Shell of a DN350 butterfly valve for water mains, 600 a year. Heights are from the pipe axis. The upright stem stands mid-length, 3 mm left of that axis seen from the seal's side.

- Pipes: EN 1092-2 PN10, 190 mm face to face.
- Disc: 351 mm seal, 45 mm ahead of the stem, closing on a 14.5°-a-side cone, 350 mm there, wider toward the stem. Lug ends: ±172.
- Sleeves: 50 mm, flanges seated at +258 and −240, O-rings 51.5 mm across.
- Packing: 54 mm, from +258; gland, four M10 on 70.
- Open yoke at +300: spigot 100, four M12 on 140.
- Bottom cover 88 × 13 mm at −261: spigot 55, four M8 on 70.
- Nameplate 40 × 70 mm.

These bolts sit at 45° to the pipe. Each sleeve takes 48 kN; shell test 15 bar. It stands on a floor at most 310 mm down, rims clear. Wet, −10 to 80 °C.

The shell joins two pipes, carries both stem sleeves and gives the seal its seat. It is sand-cast in ductile iron, machined, and coated with about 0.25 mm of epoxy.

- **Barrel:** a 12 mm wall round a 370 mm bore sees 1.5 × 370 / 24 = 23 MPa in the shell test. The opening seal sweeps to about 181 mm from the pipe axis, inside the bore's 185 mm.
- **Seat:** turned in the parent iron, which saves welding an overlay and machining twice.
- **Stem bosses:** at ±177 mm they clear the lug by 5 mm.
- **Sleeve bores:** the wet ends are recessed to 50.8 mm, so the epoxy never stands proud of the 50 mm bore. Lead-ins of 52 mm admit the 51.5 mm O-rings.
- **Spigot:** its top rises 1.5 mm to the packing's mouth and sheds rain.
- **Foot:** it stands 275 mm below the axis, 25 mm lower than the 500 mm flanges. A 14 mm recess hides the 13 mm cover.

The model, in CadQuery:

```python
"""Body. It is lifted by a sling round the neck, under the top flange."""

import math
import cadquery as cq

BORE_HEIGHT = 275  # pipe axis above the floor
SEAL_OFFSET = 45  # first eccentricity: sealing plane ahead of the stem
STEM_X = -3  # second eccentricity: stem beside the pipe axis; a quarter turn leaves the seal's middle this far behind the stem
CAST_FILLET = 3
EDGE_BREAK = 0.5  # of the cut edges that a hand meets
FACE_TO_FACE = 190
FLANGE_D, FLANGE_T = 500, 24.5
FLANGE_CIRCLE, FLANGE_HOLE, FLANGE_HOLES = 460, 23, 16
RAISED_D, RAISED_H = 429, 4
FACE_GROOVES, FACE_GROOVE_W, FACE_GROOVE_DEPTH = (386, 399, 412), 2, 0.6
BORE_D, BARREL_D = 370, 394
FLANGE_HUB_D, FLANGE_HUB_L, FLANGE_HUB_FILLET = 412, 22, 6  # tapered, clear of the M20 washers behind each flange
SEAT_D, SEAT_W, SEAT_ANGLE, SEAT_RAMP = 350, 20, 14.5, 7  # coated with the bore
BOSS_D, BOSS_FACE = 60, 177  # the stem bosses inside the bore
NECK_D, BOX_COLLAR_D, BOX_COLLAR_Z = 64, 70, 258
NECK_TOP, NECK_FLANGE_T = 300, 17
WEB_SPAN, WEB_ROOT, WEB_EDGE = 115, 15, 12
BOX_D, BOX_FLOOR, BOX_CROWN = 54, 258, 1.5  # stuffing box; the spigot's top falls away from its mouth and sheds rain
BAND_D, BAND_TO, BAND_RAMP = 50.8, 184.5, 1.5  # each stem bore is recessed at its wet end, deeper than the epoxy there is thick
ENTRY_D, ENTRY_L, WET_ENTRY_L = 52, 3.5, 2  # ISO 3601-2: lead-ins of 16 to 17 degrees for the sleeve's O-ring, at both ends of each stem bore
ENTRY_BLEND, ENTRY_EDGE = 3, 0.2  # their radii, into the bore and at the mouth
FOOT_D, FOOT_T, FOOT_CROWN = 186, 20, 1.5
FOOT_BOSS_D, FOOT_BOSS_H, FOOT_BOSS_CONE = 96, 42, 12
RECESS_D, RECESS_DEPTH = 92, 14  # for the bottom cover
COLLAR_BORE, COLLAR_ROOF = 55, 35  # above the floor
PAD_X, PAD_W, PAD_H = 202, 50, 80  # nameplate pad
FLOW_ARROW_L, FLOW_ARROW_W, FLOW_ARROW_H = 80, 30, 3
PLATE_SCREW_PITCH = 60
MOUNT_D, MOUNT_CIRCLE = 170, 140
SPIGOT_D, SPIGOT_H, SPIGOT_PLAY = 100, 3, 0.1
BUSH_D = 44
SLEEVE_D = 50
BOTTOM_CIRCLE = 70
GLAND_CIRCLE = 70
STUD_D = 10
CLEARANCE = {3: 3.4, 5: 5.5, 6: 6.6, 8: 9, 10: 11, 12: 13.5}
TAPPED = {"plate": 8, "stud": 19, "bottom": 16, "ring": 21.5, "plug": 18.5, "cover": 16, "end": 16, "indicator": 14, "hub": 20}  # depths
FACE_Y = FACE_TO_FACE / 2
SEAT_RISE = SEAT_W / 2 * math.tan(math.radians(SEAT_ANGLE))
THROAT_Y, HEEL_Y = -SEAL_OFFSET - SEAT_W / 2, -SEAL_OFFSET + SEAT_W / 2
SEAT = [(BORE_D / 2, THROAT_Y - SEAT_RAMP, 8), (SEAT_D / 2 - SEAT_RISE, THROAT_Y, 1.5), (SEAT_D / 2 + SEAT_RISE, HEEL_Y, 4), (BORE_D / 2, HEEL_Y + SEAT_RAMP, 5)]
SPIGOT_TOP = NECK_TOP + SPIGOT_H
BOX_TOP = SPIGOT_TOP + BOX_CROWN
BAND = [(ENTRY_D / 2 + 1, BOSS_FACE), (ENTRY_D / 2, BOSS_FACE, ENTRY_EDGE), (BAND_D / 2, BOSS_FACE + WET_ENTRY_L, ENTRY_BLEND),
        (BAND_D / 2, BAND_TO), (SLEEVE_D / 2, BAND_TO + BAND_RAMP)]
UPPER_ENTRY = [(SLEEVE_D / 2, BOX_FLOOR - ENTRY_L, ENTRY_BLEND), (ENTRY_D / 2, BOX_FLOOR, ENTRY_EDGE)]
LOWER_ENTRY = [(ENTRY_D / 2, COLLAR_ROOF - BORE_HEIGHT, ENTRY_EDGE), (SLEEVE_D / 2, COLLAR_ROOF - BORE_HEIGHT + ENTRY_L, ENTRY_BLEND)]


def outline(points):
    """A closed sketch through (u, v) corners; a third number rounds that corner."""
    sketch = cq.Sketch().polygon([p[:2] for p in [*points, points[0]]])
    for u, v, radius in (p for p in points if len(p) == 3):
        sketch = sketch.reset().vertices(cq.selectors.NearestToPointSelector((u, v, 0))).fillet(radius)
    return sketch.reset()


def turned(points, plane="XZ", x=0):
    """The outline turned about the plane's upright axis at x."""
    return cq.Workplane(plane, origin=(x, 0, 0)).placeSketch(outline(points)).revolve(360, (0, 0, 0), (0, 1, 0))


def arrow(length, width):
    """An arrow along x, about the origin."""
    half = [(-length / 2, width / 6, 1), (0, width / 6, 2.5), (0, width / 2, 1)]
    return outline([*[(u, -v, r) for u, v, r in half], (length / 2 + 2, 0, 1.2), *half[::-1]])


def blended(body, addition, radius, above=-math.inf):
    """The body with the addition joined on, and the edges where they meet rounded."""
    old = cq.Compound.makeCompound(body.edges().vals() + addition.edges().vals())

    def is_new(edge):
        points = [cq.Vertex.makeVertex(*edge.positionAt(t).toTuple()) for t in (0.3, 0.6)]
        return edge.Center().z > above and any(p.distance(old) > 0.001 for p in points)

    return body.union(addition).edges().filter(is_new).fillet(radius)


def body_outside():
    """The casting's outside, solid; origin on the pipe axis, midway between the flanges."""
    floor, under = -BORE_HEIGHT, NECK_TOP - NECK_FLANGE_T
    back, front = FACE_Y - FLANGE_T, FACE_Y - RAISED_H
    # barrel, and pipe flanges on their hubs; backs and rims stay as cast
    hub = [(BARREL_D / 2, back - FLANGE_HUB_L, FLANGE_HUB_FILLET), (FLANGE_HUB_D / 2, back, FLANGE_HUB_FILLET)]
    flange = [*hub, (FLANGE_D / 2, back, 2), (FLANGE_D / 2, front - 1), (FLANGE_D / 2 - 1, front),
              (RAISED_D / 2 + 1, front), (RAISED_D / 2, FACE_Y), (0, FACE_Y)]
    body = turned([*flange, *[(p[0], -p[1], *p[2:]) for p in flange[::-1]]], "XY")
    # neck and lower hub with their webs, blended into the barrel
    base = cq.Workplane("XY", origin=(STEM_X, 0, floor + FOOT_T / 2))
    neck = (
        base.polyline([(-WEB_SPAN / 2, -WEB_EDGE / 2), (0, -WEB_ROOT / 2), (WEB_SPAN / 2, -WEB_EDGE / 2),
                       (WEB_SPAN / 2, WEB_EDGE / 2), (0, WEB_ROOT / 2), (-WEB_SPAN / 2, WEB_EDGE / 2)])
        .close()
        .extrude(under - floor)
        .union(base.circle(NECK_D / 2).extrude(under - floor))
        .edges("|Z").filter(lambda e: abs(e.Center().x - STEM_X) < NECK_D / 2).fillet(8)
        .edges("|Z").filter(lambda e: abs(e.Center().x - STEM_X) > WEB_SPAN / 2 - 1).fillet(3)
    )
    body = blended(body, neck, 5)
    # stuffing box collar, top flange and spigot
    collar = turned([(0, BOX_COLLAR_Z - 3), (NECK_D / 2 - 2, BOX_COLLAR_Z - 3), (BOX_COLLAR_D / 2, BOX_COLLAR_Z, 2), (BOX_COLLAR_D / 2, under, 4),
                     (MOUNT_D / 2, under, 3), (MOUNT_D / 2, NECK_TOP - 0.8), (MOUNT_D / 2 - 0.8, NECK_TOP), ((SPIGOT_D - SPIGOT_PLAY) / 2, NECK_TOP),
                     ((SPIGOT_D - SPIGOT_PLAY) / 2, SPIGOT_TOP - 0.5), ((SPIGOT_D - SPIGOT_PLAY) / 2 - 0.5, SPIGOT_TOP),
                     (BOX_D / 2 + 2, BOX_TOP), (0, BOX_TOP)], x=STEM_X)
    body = blended(body, collar, 2.5)
    # the boss that takes the bottom cover, and the foot
    boss = turned([(0, floor + 5), (FOOT_BOSS_D / 2, floor + 5), (FOOT_BOSS_D / 2, floor + FOOT_BOSS_H, 6), (BUSH_D / 2, floor + FOOT_BOSS_H + FOOT_BOSS_CONE),
                   (0, floor + FOOT_BOSS_H + FOOT_BOSS_CONE)], x=STEM_X)
    body = blended(body, boss, CAST_FILLET, above=floor + FOOT_T)
    foot = turned([(0, floor), (FOOT_D / 2, floor), (FOOT_D / 2, floor + FOOT_T, 2),
                   (NECK_D / 4, floor + FOOT_T + FOOT_CROWN), (0, floor + FOOT_T + FOOT_CROWN)])
    body = blended(body, foot, 2.5)
    # nameplate pad and flow arrow
    pad = (
        cq.Workplane(cq.Plane((PAD_X, 0, 0), (0, 1, 0), (-1, 0, 0)))
        .placeSketch(cq.Sketch().rect(PAD_W, PAD_H).vertices().fillet(5).reset())
        .extrude(PAD_X - BORE_D / 2, taper=-5)
    )
    body = blended(body, pad, CAST_FILLET)
    flow_arrow = (
        cq.Workplane(cq.Plane((-BORE_D / 2, 0, 0), (0, -1, 0), (-1, 0, 0)))
        .placeSketch(arrow(FLOW_ARROW_L, FLOW_ARROW_W))
        .extrude((BARREL_D - BORE_D) / 2 + FLOW_ARROW_H)
    )
    return blended(body, flow_arrow, 2)


floor = -BORE_HEIGHT
# waterway with its conical seat
body = body_outside().cut(
    turned([(0, -FACE_Y), (BORE_D / 2 + 1, -FACE_Y), (BORE_D / 2, 1 - FACE_Y), *SEAT,
            (BORE_D / 2, FACE_Y - 1), (BORE_D / 2 + 1, FACE_Y), (0, FACE_Y)], "XY")
)
boss_length = BORE_D / 2 - BOSS_FACE + 2
bosses = (
    cq.Workplane("XY", origin=(STEM_X, 0, BOSS_FACE)).circle(BOSS_D / 2).extrude(boss_length)
    .union(cq.Workplane("XY", origin=(STEM_X, 0, -BOSS_FACE)).circle(BOSS_D / 2).extrude(-boss_length))
)
body = blended(body, bosses, 2)

# gasket grooves and bolt holes
for side in (-1, 1):
    for d in FACE_GROOVES:
        body = body.cut(turned([((d - FACE_GROOVE_W) / 2, side * FACE_Y), (d / 2, side * (FACE_Y - FACE_GROOVE_DEPTH)),
                                ((d + FACE_GROOVE_W) / 2, side * FACE_Y)], "XY"))
    body = body.cut(
        cq.Workplane("XZ", origin=(0, side * FACE_Y, 0))
        .polarArray(FLANGE_CIRCLE / 2, 180 / FLANGE_HOLES, 360, FLANGE_HOLES)
        .circle(FLANGE_HOLE / 2)
        .extrude(side * FLANGE_T)
    )
lowest = -FLANGE_CIRCLE / 2 * math.cos(math.pi / FLANGE_HOLES)


def behind_foot(edge):
    """No countersink reaches these four."""
    return edge.Center().z < lowest + 1 and abs(edge.Center().y) < FACE_Y - FLANGE_T / 2


body = (
    body.edges("%CIRCLE")
    .filter(lambda e: abs(2 * e.radius() - FLANGE_HOLE) < 0.001 and not behind_foot(e))
    .chamfer(EDGE_BREAK)
)

# cover recess, collar bore, both sleeves' seats in line with their lead-ins and coated bands, stuffing box
body = body.cut(
    turned([(0, floor), (RECESS_D / 2, floor), (RECESS_D / 2, floor + RECESS_DEPTH), (COLLAR_BORE / 2 + 0.7, floor + RECESS_DEPTH),
            (COLLAR_BORE / 2, floor + RECESS_DEPTH + 2), (COLLAR_BORE / 2, floor + COLLAR_ROOF),
            *LOWER_ENTRY, *[(p[0], -p[1], *p[2:]) for p in BAND[::-1]], *BAND, *UPPER_ENTRY,
            (BOX_D / 2, BOX_FLOOR), (BOX_D / 2, BOX_TOP - 1), (BOX_D / 2 + 1, BOX_TOP), (0, BOX_TOP)], x=STEM_X)
)
body = body.faces("<Z").edges().chamfer(EDGE_BREAK)

# yoke bolts, gland studs, cover screws, nameplate screws
for circle, z, diameter, length in (
    (MOUNT_CIRCLE, NECK_TOP, CLEARANCE[12], -NECK_FLANGE_T),
    (GLAND_CIRCLE, BOX_TOP, STUD_D, -TAPPED["stud"]),
    (BOTTOM_CIRCLE, floor + RECESS_DEPTH, 8, TAPPED["bottom"]),
):
    body = body.cut(
        cq.Workplane("XY", origin=(STEM_X, 0, z)).polarArray(circle / 2, 45, 360, 4).circle(diameter / 2).extrude(length)
    )
body = body.cut(
    cq.Workplane("YZ", origin=(PAD_X, 0, 0)).rarray(1, PLATE_SCREW_PITCH, 1, 2).circle(3 / 2).extrude(-TAPPED["plate"])
)

result = body
```
